In a grease-filled thrust bearing for screw jacks, eleven balls of 9.525 mm roll between two washers. This part keeps them apart and makes them one unit for the fitter.

Heights are from the plane of the ball centres, radial sizes from the shaft axis.

- Balls: evenly spaced on a 38.5 mm circle, each free to turn in any direction.
- Washers: flat faces 3.86 mm above and 3.86 mm below the plane. The part must never touch them, whichever way up the bearing runs.
- Inside: a turning shaft of 25 mm diameter. Outside: a fixed recess of 52.5 mm.
- No ball may drop out when the unit is lifted either way up.
- It carries no thrust; the balls push it round at 30 rpm.
- Temperature: -20 to 120 °C.
- Cost: €0.30 at most, at 200,000 a year.

Nothing but the balls can support this part, so it has to grip them from above and below without clamping them. Nylon is near its limit at 120 °C, and a turned ring wastes metal. At 200,000 a year dies pay, so I press it from 0.5 mm DC01 strip, which is soft enough to draw.

The form is a channel ring, open downward, from 27 to 50 mm in diameter. That leaves 1 mm to the shaft. Each pocket stands 0.15 mm off its ball. Above, a conical rim leans in 26° and narrows to 7.9 mm, which stops the ball. Below, the skirts reach 2.8 mm past the ball centres and are tucked in by 1.5 mm between the balls, once these are in. The opening left is about 8.2 mm. Lobes keep the skirts clear at each ball.

The rims rise 3.1 mm, so 0.76 mm is left to the upper washer. Upside down, the ring drops by its play and still clears by about 0.45 mm.

CAD program (CadQuery, mm):

```python
"""Cage. A channel, open downward, whose skirts are closed between the balls once these are in."""

from math import cos, radians, sin, sqrt
import cadquery as cq

OUTSIDE_D = 52  # of the washers, ISO 104
SHAFT_BORE = 25  # of the upper washer, ISO 104, for a 25 j6 shaft, whose shoulder takes the thrust
BALL_D = 9.525  # 3/8 inch, hardened bearing steel, grade 16, all from one lot
BALLS = 11
PITCH_R = (OUTSIDE_D + SHAFT_BORE) / 4
SHEET = 0.5
CAGE_W = 11.5
CAGE_TOP = 2.4
RIM_TOP = 3.1
BEND_R = 0.5  # inside
SKIRT = 2.8
TUCK, TUCK_Z = 1.5, 0.3  # how far the skirts lean in between the balls, and from where
POCKET_R = BALL_D / 2 + 0.15  # the play of the ball
SEAT_ANGLE = 26  # the rim leans in so far; it stops the ball upward on its coined face, well below the mouth
LOBE_W, LOBE_SPAN = 4, 9.5  # inside; the skirts' edges beside the lobes stop the ball downward


def channel(wall, tuck, depth):
    """All that lies within the channel's inner face (wall = 0) or its outer face (wall = SHEET)."""
    half, top = (size - SHEET + wall for size in (CAGE_W / 2, CAGE_TOP))
    skirt = [(half - tuck, -depth), (half, TUCK_Z), (half, top)]
    points = [(PITCH_R + x, z) for x, z in skirt + [(-x, z) for x, z in reversed(skirt)]]
    section = cq.Sketch().polygon(points + points[:1]).vertices(">Y").fillet(BEND_R + wall).reset()
    return cq.Workplane("XZ").placeSketch(section).revolve(360, (0, 0, 0), (0, 1, 0))


def cage_form(wall, tuck, depth):
    """The channel with its pockets. Each wraps a ball: a conical rim above, two lobes below."""
    seat, foot = radians(SEAT_ANGLE), CAGE_TOP - 2 * SHEET + wall
    r = POCKET_R + wall
    rim_foot, rim_top = [(r - z * sin(seat)) / cos(seat) for z in (foot, RIM_TOP)]
    lobes = cq.Workplane("XY").slot2D(LOBE_SPAN + 2 * wall, LOBE_W + 2 * wall).extrude(-depth)
    pocket = (
        cq.Workplane("YZ")
        .moveTo(0, -depth)
        .lineTo(sqrt(r**2 - depth**2), -depth)
        .threePointArc((r, 0), (sqrt(r**2 - foot**2), foot))
        .lineTo(rim_foot, foot)
        .lineTo(rim_top, RIM_TOP)
        .lineTo(0, RIM_TOP)
        .close()
        .revolve(360, (0, 0, 0), (0, 1, 0))
        .union(lobes)
    )
    pockets = (
        cq.Workplane("XY")
        .polarArray(PITCH_R, 0, 360, BALLS)
        .eachpoint(lambda loc: pocket.val().moved(loc))
    )
    return channel(wall, tuck, depth).union(pockets)


tuck = TUCK
depth = SKIRT

outer, inner = cage_form(SHEET, tuck, depth), cage_form(0, tuck, depth)
result = outer.cut(inner)
```
